- First reduction wheel of a conveyor drum motor; it slows the rotor about 3.8 to 1.
- Driven by a pinion of 14 teeth, normal module 0.5, 20°, right-hand helix of 15°, profile shift +0.3, 7.5 mm wide. Shaft centres are 17.34 mm apart.
- Pinion speed 2,720 rpm, torque 0.27 Nm; 0.7 Nm at a start; both directions.
- Sits on a 6.51 mm shaft seat against a shoulder, with a 2 x 2 x 6 key.
- Axial room from the shoulder to a fixed thrust washer: 7.15 mm, including play.
- Another shaft, 6 mm thick, runs parallel, 17.7 mm from this wheel's axis.
- Oil-wetted, 20,000 hours.
- 3,000 a year.

The centre distance settles the teeth: 14 + 53 teeth of module 0.5 at 15° give exactly 17.34 mm, and 53/14 is 3.79. The wheel is left-hand and has a shift of -0.3 to balance the pinion's +0.3.

Its tips are 28.1 mm across, which passes the neighbouring shaft with 0.6 mm to spare.

A width of 7 mm leaves 0.15 mm of play at the washer. At a start the teeth carry 0.7 Nm / 3.62 mm = 193 N, a light load on 7 mm of face.

It is a plain disc, hobbed from 16MnCr5 and case hardened for wear. The 6.5 mm bore runs right through, so the keyway can be broached, and it is 0.01 mm tight on the seat. Each tooth is thinned by 0.03 mm for backlash.

The model, in build123d:

```python
"""Intermediate wheel."""

from collections import namedtuple
from math import acos, atan, copysign, cos, degrees, hypot, pi, radians, sin, tan
from build123d import *

FACE = 200
EDGE = 0.3
CHAMFER = 0.5
Key = namedtuple("Key", "w h l shaft hub")
MIDDLE_KEY = Key(2, 2, 6, 1.2, 1)
Gear = namedtuple("Gear", "module teeth shift helix w")
MIDDLE_WHEEL = Gear(0.5, 53, -0.3, -15, 7)
BACKLASH = 0.03
MIDDLE_SEAT = 6.5


def pitch_r(gear):
    return gear.module * gear.teeth / cos(radians(gear.helix)) / 2


def tip_d(gear):
    return 2 * (pitch_r(gear) + gear.module * (1 + gear.shift))


def polar(r, angle):
    return r * cos(radians(angle)), r * sin(radians(angle))


def half_section(*points):
    """The half section of a round piece, from (diameter, z) corners."""
    Polygon(*[(d / 2, z) for d, z in points], align=None)


def steps(start, *lengths, edge=CHAMFER):
    """Corners of a stepped shaft from start, each step (diameter, where it ends). Edges are chamfered; steps too low for a shoulder are cones."""
    def corner(d, beside, z, way):
        size = min(edge, round((d - beside) / 8, 1))
        return [(d, z)] if d < beside else [(d, z + way * CHAMFER)] if d - beside < 1 else [(d - 2 * size, z), (d, z + way * size)]

    points, sizes = [], [0, *(d for d, _ in lengths), 0]
    for before, (d, end), after in zip(sizes, lengths, sizes[2:]):
        points += corner(d, before, start, 1) + corner(d, after, end, -1)[::-1]
        start = end
    return points


def shaft_section(points):
    half_section((0, points[0][1]), *points, (0, points[-1][1]))


def bore(d, start, end, at=((0, 0),), way=Plane.XY):
    """Flat-bottomed holes along z."""
    with Locations(way), Locations(*[(x, y, (start + end) / 2) for x, y in at]):
        Cylinder(d / 2, abs(end - start), mode=Mode.SUBTRACT)


def seat(d, mouth, floor, at=((0, 0),)):
    """Bored seats with a lead-in."""
    bore(d, mouth, floor, at)
    add([drafted(d + 2 * EDGE, mouth, copysign(2 * EDGE, floor - mouth), 45, centre) for centre in at], mode=Mode.SUBTRACT)


def drafted(d, z, h, angle, at=(0, 0)):
    """A round boss of diameter d at z, which narrows over h; h is negative downward."""
    return Solid.make_cone(d / 2, d / 2 - abs(h) * tan(radians(angle)), abs(h), Plane((*at, z), z_dir=(0, 0, h)))


def hub_keyway(key, d, turn=0):
    with Locations(Rot(0, 0, turn) * Pos((d / 2 + key.hub) / 2, 0, 0)):
        Box(d / 2 + key.hub, key.w, FACE, mode=Mode.SUBTRACT)


def tooth_flanks(gear, inner=False):
    """The rising and falling involute of each tooth, the first on +x; of each gap, for an inner gear."""
    m, r, alpha = gear.module, pitch_r(gear), atan(tan(radians(20)) / cos(radians(gear.helix)))
    root, tip = r + m * (gear.shift - (1 if inner else 1.25)), r + m * (gear.shift + (1.25 if inner else 1.1))
    base = r * cos(alpha)
    half = (pi / 2 + 2 * gear.shift * tan(radians(20))) / gear.teeth + (BACKLASH if inner else -BACKLASH) / (2 * r) + tan(alpha) - alpha
    radii = [root + (tip - root) * k / 5 for k in range(6)]
    flank = [(s, degrees(half - tan(a := acos(min(base / s, 1))) + a)) for s in radii]
    turns = [360 * k / gear.teeth for k in range(gear.teeth)]
    return [[polar(s, turn + side * a) for s, a in flank[::-side]] for turn in turns for side in (-1, 1)]


def make_teeth(gear, inner=False):
    flanks = tooth_flanks(gear, inner)
    with BuildSketch() as outline:
        with BuildLine():
            for flank, following in zip(flanks, flanks[1:] + flanks[:1]):
                Spline(*flank)
                RadiusArc(flank[-1], following[0], -hypot(*flank[-1]))
        make_face()
    if gear.helix:
        return Solid.extrude_linear_with_rotation(outline.face(), (0, 0, 0), (0, 0, gear.w), degrees(gear.w * tan(radians(gear.helix)) / pitch_r(gear)))
    return Solid.extrude(outline.face(), (0, 0, gear.w))


def make_gaps(gear):
    """What the hob takes from a blank."""
    return Solid.make_cylinder(tip_d(gear), gear.w) - make_teeth(gear)


gear = MIDDLE_WHEEL
bore_d = MIDDLE_SEAT
key = MIDDLE_KEY

with BuildPart() as wheel:
    with BuildSketch(Plane.XZ):
        shaft_section(steps(0, (tip_d(gear), gear.w), edge=EDGE))
    revolve(axis=Axis.Z)
    seat(bore_d, 0, gear.w)
    hub_keyway(key, bore_d)
    add(make_gaps(gear), mode=Mode.SUBTRACT)

result = wheel.part
```
